At up to 4,040 rpm and 0.7 N m, this hollow shaft joins a motor's rotor to a gear's cam, round an output tube 13 mm across, which steps up to 14.98 mm at 33.1 from the shaft's rear end. From its rear end forward it carries an M16 × 0.5 nut tightened to 2 N m (thread within 0 to 2.8, then a 17.01 mm pilot), a 17 × 23 × 4 mm bearing at 5.2 to 9.2 that takes 77 N either way, a rotor hub of 18.35 mm bore pressed on from the rear (11.1 to 18.3), and a rubber seal on a 20 mm track (21.2 to 25.2). The cam has a 20.99 mm bore and starts at 27.1, with two opposite M3 set screws at 30.1, and in the same bore the outer ring of a 15 × 21 × 4 mm bearing rests on the shaft's front end at 33.6, whose inner ring, 16.9 mm outside, must stay free. Output is 2,000 a year.

A rubber lip running at π × 0.020 × 4,040/60 = 4.2 m/s would wear a soft track, so the shaft is 42CrMo4 with the track induction hardened. It is turned with grinding stock, and its four seats are then ground in one holding to share one axis.

The diameters rise from the rear: 16 mm thread, 16.99 mm bearing journal, 18.4 mm hub seat, 20 mm seal track. Bearing and hub therefore go on from behind, each up to a shoulder. A 23 mm collar stops the cam on its 21.01 mm press seat, where two flats 0.3 mm deep take the set screws.

The 13.7 mm bore clears the tube by 0.35 mm. The wall is 0.8 mm at the thread's relief, which carries the nut's pull of about 2/(0.2 × 0.016) = 625 N, some 17 MPa. The front bore opens to 19.4 mm over the last 1 mm, so the end touches the bearing's outer ring only, and the tube's step stays 0.5 mm clear of the narrow bore.

The model, in build123d:

```python
"""Motor shaft."""

import math
from build123d import *

EDGE = 0.2  # break on edges and at seams
LEAD = 0.3  # lead-in of pilots and seats
RING_SLIDE = 0.01
RING_PRESS = 0.01
HOUSING_L = 36.5
BAND_T = 2.4  # flexspline flange
RING_W = 14.1  # outer ring of the output bearing
INNER_PROUD = 1  # inner ring, ahead of the shoulder
SPLINE_T = 4
RING_Z = HOUSING_L + BAND_T
SHOULDER_Z = RING_Z + RING_W
SPLINE_Z = SHOULDER_Z + INNER_PROUD
FLANGE_Z = SPLINE_Z + SPLINE_T
SPIGOT_L = 1.8
FLEX_BEARING_W = 6.3
FLEX_END_Z = FLANGE_Z + SPIGOT_L
CAM_Z = FLEX_END_Z - 0.7 - FLEX_BEARING_W
CAM_HUB_L = 9.5
CAM_SCREW_AT = 3
CAM_SCREW_ANGLES = [90, 270]
CAM_HUB_Z = CAM_Z - CAM_HUB_L
STACK = 8
STATOR_Z = 23.5
ROTOR_L = 12
ROTOR_Z = STATOR_Z - (ROTOR_L - STACK) / 2
BEARING_6703, BEARING_6702, SHAFT_SEAL = (17, 23, 4), (15, 21, 4), (20, 26, 4)
REAR_BEARING_Z = 21.4
REAR_BEARING_END = REAR_BEARING_Z + BEARING_6703[2]
REAR_JOURNAL_D = BEARING_6703[0] - RING_SLIDE
CAM_BORE = BEARING_6702[1] - RING_PRESS
SNAP_T = 0.53
SNAP_PLAY = 0.07
SNAP_LAND = 0.8
SNAP_END = REAR_BEARING_END + SNAP_T + SNAP_PLAY
SMALL_ABUTMENT_D = 19.4
WASHER_H = 1
ENCODER_Z = 11.7
ENCODER_T = 1
READER_H, MAGNET_RING_T = 0.9, 1
OUTPUT_GAP, MOTOR_GAP = 0.4, 0.7  # from the encoder's reader chips to the magnet rings of output and motor
OUTPUT_RING_Z, MOTOR_RING_Z = (ENCODER_Z + ENCODER_T + READER_H + gap for gap in (OUTPUT_GAP, MOTOR_GAP))
CARRIER_T = 0.8
CARRIER_GAP = 0.4
CARRIER_Z = OUTPUT_RING_Z + MAGNET_RING_T
SEAT_END_Z = SNAP_END + SNAP_LAND
SHAFT_Z = CARRIER_Z + CARRIER_T + CARRIER_GAP
SHAFT_BORE, HUB_SEAT_D, COLLAR_D, COLLAR_T = 13.7, 18.4, 23, 1.1
NUT_D, NUT_THREAD, NUT_RELIEF_D, NUT_RELIEF_W = 16, 2.5, 15.3, 1.3  # M16 x 0.5
CAM_SEAT_D, FLATS_AF, FLAT_W = CAM_BORE + 0.02, 20.4, 3.2  # pressed into the cam, whose two set screws bear on the flats
BEARING_RELIEF = 1
HUB_Z = SEAT_END_Z + 0.5
HUB_COLLAR_T = 1
HUB_L = ROTOR_Z + ROTOR_L + HUB_COLLAR_T - HUB_Z
FLANGE_HUB_L = 3.2
PLUG_Z = FLANGE_Z - FLANGE_HUB_L
WASHER_Z = PLUG_Z - WASHER_H
FRONT_BEARING_Z = WASHER_Z - BEARING_6702[2]


def chamfered(corners):
    """The points (diameter, z) of a closed half section, whose corners may carry a chamfer as a third number."""
    points = []
    for before, (d, z, *size), after in zip(corners[-1:] + corners, corners, corners[1:] + corners[:1]):
        if not size:
            points.append((d, z))
            continue
        for other in (before, after):
            dr, dz = (other[0] - d) / 2, other[1] - z
            share = size[0] / math.hypot(dr, dz)
            points.append((d + 2 * dr * share, z + dz * share))
    return points


def half_section(corners):
    with BuildSketch(Plane.XZ) as sketch:
        with BuildLine():
            Polyline([(d / 2, z) for d, z in chamfered(corners)], close=True)
        make_face()
    return sketch.sketch


def ring_section(bore, outside, z0, z1, edge=None):
    return half_section([(d, z, edge) if edge else (d, z) for d, z in ((bore, z0), (outside, z0), (outside, z1), (bore, z1))])


JOURNAL_L, HUB_STOP, COLLAR_AT, FLAT_AT, SHAFT_L = (z - SHAFT_Z for z in (REAR_BEARING_END, HUB_Z + HUB_L, CAM_HUB_Z, CAM_HUB_Z + CAM_SCREW_AT, FRONT_BEARING_Z))
JOURNAL_AT = NUT_THREAD + NUT_RELIEF_W
SHAFT_SECTION = [
    (SHAFT_BORE, 0, EDGE), (NUT_D, 0, LEAD), (NUT_D, JOURNAL_AT), (REAR_JOURNAL_D, JOURNAL_AT, EDGE), (REAR_JOURNAL_D, JOURNAL_L), (HUB_SEAT_D, JOURNAL_L, EDGE), (HUB_SEAT_D, HUB_STOP),
    (SHAFT_SEAL[0], HUB_STOP, LEAD), (SHAFT_SEAL[0], COLLAR_AT - COLLAR_T), (COLLAR_D, COLLAR_AT - COLLAR_T), (COLLAR_D, COLLAR_AT), (CAM_SEAT_D, COLLAR_AT), (CAM_SEAT_D, SHAFT_L, LEAD),
    (SMALL_ABUTMENT_D, SHAFT_L), (SMALL_ABUTMENT_D, SHAFT_L - BEARING_RELIEF), (SHAFT_BORE, SHAFT_L - BEARING_RELIEF, LEAD)]

with BuildPart() as shaft:
    revolve(half_section(SHAFT_SECTION), Axis.Z)
    revolve(ring_section(NUT_RELIEF_D, COLLAR_D, NUT_THREAD, JOURNAL_AT), Axis.Z, mode=Mode.SUBTRACT)  # the thread's relief
    with Locations([Rot(0, 0, angle) * Pos(FLATS_AF / 2, 0, FLAT_AT) for angle in CAM_SCREW_ANGLES]):  # flats for the set screws
        Box(COLLAR_D, COLLAR_D, FLAT_W, align=(Align.MIN, Align.CENTER, Align.CENTER), mode=Mode.SUBTRACT)

result = shaft.part
```
